A safety hook's gate must snap shut by itself, wet or gritty. This spring sits inside the gate, a channel that straddles the hook's plate. Datum: the gate's pivot; x toward the gate's tip, y outward, z across.

- A 5.88 mm rivet runs through along z. Round it the plate is 3.5 mm thick, within a radius of at least 6.5 mm.
- The channel's walls are at z = ±9 inside, and its back at y = 9.1.
- The plate offers an edge to push on at y = -6.15, from x = 12 to 19. It is 3.5 mm thick there too, and all the way from the rivet to this edge.
- Closing torque: at least 300 N mm with the gate shut, at most 1,000 N mm after it has opened 28.5°.
- Both sides of the channel should be pressed evenly.
- 50,000 a year.

To press evenly, I wind a double torsion spring from one stainless wire: a coil on each side of the plate, a bridge between them on the plate's edge, and two tails under the channel's back.

The wire is 1.5 mm and each coil has about 3.5 turns at a mean radius of 5.4 mm. That is 7.2 wire diameters across, and clears the rivet by 1.7 mm. From the plate to the last turn it reaches z = 8.8, just inside the wall.

Fitted, each coil is wound up by 26°, which gives 340 N mm for the pair. Opening by 28.5° more brings 710 N mm. Each coil then carries 355 N mm, or 1,070 MPa, and about 1,200 with the curvature counted, which hard-drawn spring wire bears. The load winds the coils up. The tails lean 12° toward the middle, away from the walls. The part is formed on a CNC winder and stress relieved.

The model, in CadQuery:

```python
"""Gate spring."""

import math
import cadquery as cq

SPRING_SEAT = 3.5
SHEET = 1.5
GATE_BACK = 10.6
COIL_R, COIL_TURNS, COIL_PITCH, SPRING_LEG, SPRING_GAP, WIRE_BEND_R = 5.4, 3.5, 1.55, 16, 0.15, 2.2
TAIL_START, TAIL_KINK, KINK_R = 2, 12, 6
GATE_SPRING = {"wire": 1.5, "back": GATE_BACK, "lean": 0, "preload": 26}  # 340 N mm shut, 710 N mm and 1200 MPa open


def about(pivot, angle, corners):
    """Corners that are given about a pivot, turned by an angle."""
    c, s = math.cos(math.radians(angle)), math.sin(math.radians(angle))
    return [(pivot[0] + x * c - y * s, pivot[1] + x * s + y * c, *r) for x, y, *r in corners]


def bridge(spring):
    """Where a spring's bridge lies, about its pivot."""
    return about((0, 0), spring["lean"], [(SPRING_LEG, -COIL_R)])[0]


def winding(spring):
    """A spring as fitted: the direction of its tails, the degrees in each coil, and the z at which a coil starts and ends."""
    reach = spring["back"] - SHEET - spring["wire"] / 2
    tail = math.degrees(math.asin(reach / math.hypot(SPRING_LEG, COIL_R)) - math.atan2(COIL_R, SPRING_LEG))
    wrap = COIL_TURNS * 360 + spring["lean"] - tail
    inner = SPRING_SEAT / 2 + SPRING_GAP + spring["wire"] / 2
    return tail, wrap, inner, inner + COIL_PITCH * wrap / 360


def rounded(points, radii):
    """The edges of an open polyline, with a radius at each of its corners."""
    edges, start = [], points[0]
    for corner, following, radius in zip(points[1:], points[2:], radii):
        before, after = (corner - start).normalized(), (following - corner).normalized()
        setback = radius * math.tan(before.getAngle(after) / 2)
        arc_start, arc_end = corner - before * setback, corner + after * setback
        edges.append(cq.Edge.makeLine(start, arc_start))
        edges.append(cq.Edge.makeTangentArc(arc_start, before, arc_end))
        start = arc_end
    return edges + [cq.Edge.makeLine(start, points[-1])]


def wire_path(spring):
    """Half of a spring, from the middle of its bridge to the tip of a tail."""
    tail, wrap, inner, outer = winding(spring)
    helix = cq.Wire.makeHelix(COIL_PITCH, outer - inner, COIL_R, lefthand=True).Edges()[0]
    coil = helix.moved(cq.Location(cq.Vector(0, 0, inner), cq.Vector(0, 0, 1), spring["lean"] - 90))
    start, end = coil.startPoint(), coil.endPoint()
    middle, lead, kink = cq.Vector(*bridge(spring), 0), start - coil.tangentAt(0), end + coil.tangentAt(1) * TAIL_START
    rest = SPRING_LEG - TAIL_START
    tip = kink + cq.Vector(*about((0, 0), tail, [(rest, 0, -rest * math.tan(math.radians(TAIL_KINK)))])[0])
    return cq.Wire.assembleEdges(
        [
            *rounded([middle, middle + cq.Vector(0, 0, lead.z), lead, start], [WIRE_BEND_R, 2 * KINK_R]),
            coil,
            *rounded([end, kink, tip], [KINK_R]),
        ]
    )


spring = GATE_SPRING

half = (
    cq.Workplane("XY")
    .center(*bridge(spring))
    .circle(spring["wire"] / 2)
    .sweep(wire_path(spring), isFrenet=True, transition="transformed", clean=False)
)

result = half.union(half.mirror("XY"), clean=False)
```
